A free-standing helium supply tube, 12.7 mm outside and 10.3 mm inside, starts from this foot on the vertical face of an aluminium case. From the port's centre on that face, the case has two M5 threads 16.5 mm to left and right, and a groove for a 13 × 2 mm O-ring that reaches 17.4 mm diameter; a motor housing lies 19 mm below. The tube carries 21 bar, 26 bar at most, and may be pushed in any sideways direction with 200 N at 198 mm from the face. Make 400 a year.

The push is the hard part: 200 N × 198 mm = 39.6 N m at the face. For a vertical push the foot tips about its edge 11 mm from the centre, so the two screws share 3.6 kN. Each pulls with 1.8 kN, 8 mm outside the boss. On a section about 14 mm wide and 5 mm thick that is roughly 250 MPa.

Annealed 304L would yield, so the foot is 17-4PH, milled, brazed to its tube and then aged to about 1,000 MPa yield.

The plate is a 45 mm slot shape with a 22 mm round middle. It covers the O-ring and stays 8 mm clear of the housing below. A 17 mm boss rises to 12 mm and holds the tube in a socket 8 mm deep, with 0.1 mm on diameter for the braze. The floor below the socket is 4 mm thick, with a 10 mm gas bore.

The part in OpenSCAD (millimetres):

```openscad
// Tube foot.

$fn = 96;

WELD_PLAY = 0.1;
TUBE_D = 12.7;
SOCKET = 8;
LINE_BORE = 10;
FOOT_D = 22;
FOOT_END_D = 12;
FOOT_PITCH = 33;
FOOT_T = 5;
FOOT_BOSS_D = 17;
FOOT_H = 12;
FOOT_FILLET = 7;
CLEAR_5 = 5.5;
eps = 0.01;

module disc(d, z0, z1) {
    translate([0, 0, z0])
        cylinder(d = d, h = z1 - z0);
}

module foot_outline() {
    // round the inner corners between the ears and the disc
    offset(r = -FOOT_FILLET) offset(delta = FOOT_FILLET) {
        hull()
            for (x = [-1, 1] * FOOT_PITCH / 2)
                translate([x, 0]) circle(d = FOOT_END_D);
        circle(d = FOOT_D);
    }
}

difference() {
    union() {
        linear_extrude(FOOT_T) foot_outline();
        disc(FOOT_BOSS_D, 0, FOOT_H);
    }
    disc(LINE_BORE, -eps, FOOT_H + eps);
    disc(TUBE_D + WELD_PLAY, FOOT_H - SOCKET, FOOT_H + eps);
    for (a = [0, 180])
        rotate([0, 0, a])
            translate([FOOT_PITCH / 2, 0, 0])
                disc(CLEAR_5, -eps, FOOT_T + eps);
}
```
